The cradle of a tilting welding table is a folded steel channel that hangs between two pivots. This piece closes the channel's right end and carries that side's pivot shaft. All heights are from the tilt axis, with the table level.

1. Channel end: 178 mm wide outside, 8 mm thick, top at +43, legs ending at 0. It is permanently joined to this piece.
2. Pivot shaft: flange 84 mm across, with a 30 mm spigot 8 long. Four M8 screws and two 8 mm dowels come through it from outside, all on a 66 mm circle. The screws stand at 45 degrees, the dowels straight above and below the axis. The dowels project 8 mm.
3. It passes 390 N m from channel to shaft, and 2.1 kN downward.
4. The shaft must line up with the one at the far end, 247 mm away.
5. 300 a year.

Welding pulls the cradle out of line, so the accurate faces have to come afterwards. I laser-cut the plate from 14 mm S235, which welds easily, and mill an 86 mm seat 2 mm deep once it is on the channel. That leaves 12 mm for the M8 threads and the 30 mm bore.

The outline stands 6 mm outside the channel all round, as a land for the weld. Below the channel it tapers to a rounded end 48 mm under the axis, just enough to surround the seat.

The two dowels carry the torque: 390 / 0.066 = 5.9 kN each. Over 8 x 8 mm that is 92 MPa on the hole's wall, which S235 bears. Their holes are reamed to 8.03 mm, so the shaft can be taken off again.

The model, in FreeCAD:

```python
"""Right cheek, lying flat: the tilt axis is z, heights run along y, and z = 0 is the face on the channel."""

import math
import FreeCAD as App
import Part
from FreeCAD import Vector

LEAD_IN = 0.5  # at the mouths of bores
STOP_W = 40
JOURNAL_D = 30
CHANNEL_W = 178
CHANNEL_TOP = 43
APRON_Y = CHANNEL_W / 2
CHEEK_T, CHEEK_LAND, CHEEK_LOW, CHEEK_CORNER = 14, 6, 48, 20
CHEEK_SEAT, CHEEK_SEAT_D = 12, 86  # what is left under the trunnion's seat, which is milled after welding
STOP_AT = APRON_Y - STOP_W / 2  # for the stop dogs, which only the left cheek has
TRUNNION_PCD = 66
DOWEL_FREE = 8.03


def polar(r, angle):
    return r * math.cos(math.radians(angle)), r * math.sin(math.radians(angle))


def four(pcd, start=45):
    """Four places on a bolt circle."""
    return [polar(pcd / 2, start + 90 * k) for k in range(4)]


def drilled(d, depth, x=0, y=0, top=CHEEK_T):
    return Part.makeCylinder(d / 2, depth, Vector(x, y, top - depth))


def lead_in(d, top):
    return Part.makeCone(d / 2, d / 2 + LEAD_IN, LEAD_IN, Vector(0, 0, top - LEAD_IN))


def trunnion_dowels(turn):
    return four(TRUNNION_PCD, 90 - turn)[::2]


def cheek_outline(hand):
    """Corners and their radii. The left cheek carries a stop dog in each lower corner; the right one tapers to the trunnion."""
    wide, top = APRON_Y + CHEEK_LAND, CHANNEL_TOP + CHEEK_LAND
    low = [(side * wide, STOP_W / 2 - STOP_AT - CHEEK_LAND, CHEEK_LAND) for side in (-1, 1)]
    if hand > 0:
        low = [(-wide, -CHEEK_LAND, CHEEK_LAND), (-CHEEK_CORNER, -CHEEK_LOW, CHEEK_CORNER), (CHEEK_CORNER, -CHEEK_LOW, CHEEK_CORNER), (wide, -CHEEK_LAND, CHEEK_LAND)]
    return low + [(wide, top, CHEEK_CORNER), (-wide, top, CHEEK_CORNER)]


def rounded(corners):
    """Face inside the corners, each rounded to its radius."""
    points = [Vector(x, y, 0) for x, y, r in corners]
    arcs = []
    for i, (x, y, r) in enumerate(corners):
        p = points[i]
        back = (points[i - 1] - p).normalize()
        ahead = (points[(i + 1) % len(points)] - p).normalize()
        half = back.getAngle(ahead) / 2
        inward = (back + ahead).normalize()
        reach = r / math.tan(half)
        arcs.append((p + back * reach, p + inward * (r / math.sin(half) - r), p + ahead * reach))
    edges = []
    for i, (start, middle, end) in enumerate(arcs):
        edges.append(Part.Arc(start, middle, end).toShape())
        edges.append(Part.LineSegment(end, arcs[(i + 1) % len(arcs)][0]).toShape())
    return Part.Face(Part.Wire(edges))


hand = 1

corners = cheek_outline(hand)
plate = rounded(corners).extrude(Vector(0, 0, CHEEK_T))
plate = plate.cut(drilled(JOURNAL_D, CHEEK_T))
plate = plate.cut(drilled(CHEEK_SEAT_D, CHEEK_T - CHEEK_SEAT))
plate = plate.cut(lead_in(JOURNAL_D, CHEEK_SEAT))
for x, y in four(TRUNNION_PCD):
    plate = plate.cut(drilled(8, CHEEK_T, x, y))  # M8
if hand > 0:
    for x, y in trunnion_dowels(0):
        plate = plate.cut(drilled(DOWEL_FREE, CHEEK_T, x, y))

result = plate
Part.show(result)
```
